This panel closes the upper part of the back of a mobile robot's base and holds the charging socket. Heights are from the ground, widths from the centre line.

- It lies on a flat frame. Posts stand at ±137 mm, each 20 mm wide, and a 20 mm rail runs across at a height of 158 mm. All have slots that take M5 nuts.
- Above it lies the deck, underside at 168 mm, which overhangs the frame's face by 2 mm and should end flush with the panel.
- Side covers stand at ±147 mm.
- Below it is another panel. Its top edge is at 102 mm outside ±87 mm and rises to 120 mm within ±63 mm.
- The charging socket has an M12 thread. Its nut, 14 mm across flats, sits behind the panel and must clear post and rail.
- A plug is pushed in and pulled out daily.
- 100 a year, for dry rooms.

The deck's 2 mm overhang sets the thickness, so this is a flat piece of 2 mm steel DC01, cut by laser and powder-coated. It needs no bends, as the frame behind keeps it flat.

The outline is 293 mm wide and runs from 102.5 to 167.5 mm. That leaves 0.5 mm to the side covers, to the deck and to the outer parts of the panel below. Powder adds about 0.08 mm to each edge, so a panel that filled the 294 mm between the covers would come out some 0.16 mm too wide and jam. Its lower edge follows the neighbour's raised middle and stays 1.5 mm above it there, which leaves an open slit. The inner corners are rounded 8 mm.

Three 5.5 mm holes take the screws: one on each post at 136.5 mm and one in the middle of the rail. The third holds the top edge where the panel is narrowest.

The 12.2 mm socket hole sits 115 mm from the centre line at a height of 130 mm. The nut is 16.2 mm over its corners, so it clears the post by about 4 mm and the rail by 10 mm. The post screw is close by, so plugging hardly flexes the sheet.

The model, in build123d:

```python
"""Rear panel."""

from build123d import *

CLEAR = {2.5: 2.9, 3: 3.4, 4: 4.5, 5: 5.5}  # clearance holes
DECK_Z = 170
FRAME_Y = 147  # outer face of the frame
PROFILE = 20
SHEET = 2
SEAM = 0.5  # between neighbouring panels, with room for the powder coat
FRAME_TOP = DECK_Z - SHEET
RAIL_Y, RAIL_Z = FRAME_Y - PROFILE / 2, FRAME_TOP - PROFILE / 2
SPLIT_Z, RISE_Z = 102, 120  # seam between upper and lower panels, and its raised middle
END_RISE = (87, 63)
END_GAP = 1.5  # open slit along the raised middle of the end panels
UPPER_SCREW_Z = 136.5
CHARGE_AT, CHARGE_HOLE = (-115, 130), 12.2  # charging socket


def laser_cut(outline, thickness):
    with BuildPart() as part:
        extrude(outline, thickness, dir=(0, 0, 1))
    return part.part


def round_holes(points, d):
    with BuildSketch() as sketch:
        with Locations(points):
            Circle(d / 2)
    return sketch.sketch


def panel(half, edge, rise, gap, screws):
    """A wall from the height edge to the seam, whose middle is raised; y is the height above the floor."""
    foot, top = rise
    low = SPLIT_Z + min(gap, SEAM)  # an upper panel stays clear of the lower one
    seam = [(half, low), (foot + gap, low), (top + gap / 2, RISE_Z + gap)]
    corners_ = [(half, edge), *seam, *[(-x, y) for x, y in seam[::-1]], (-half, edge)]
    with BuildSketch() as outline:
        Polygon(*(corners_ if edge < SPLIT_Z else corners_[::-1]), align=None)
        fillet([v for v in outline.vertices() if abs(v.X) < half - 1], 8)
        add(round_holes(screws, CLEAR[5]), mode=Mode.SUBTRACT)
    return outline.sketch


END_UPPER_SCREWS = [(-RAIL_Y, UPPER_SCREW_Z), (RAIL_Y, UPPER_SCREW_Z), (0, RAIL_Z)]

with BuildSketch() as outline:
    add(panel(FRAME_Y - SEAM, FRAME_TOP - SEAM, END_RISE, END_GAP, END_UPPER_SCREWS))
    add(round_holes([CHARGE_AT], CHARGE_HOLE), mode=Mode.SUBTRACT)

result = laser_cut(outline.sketch, SHEET)
```
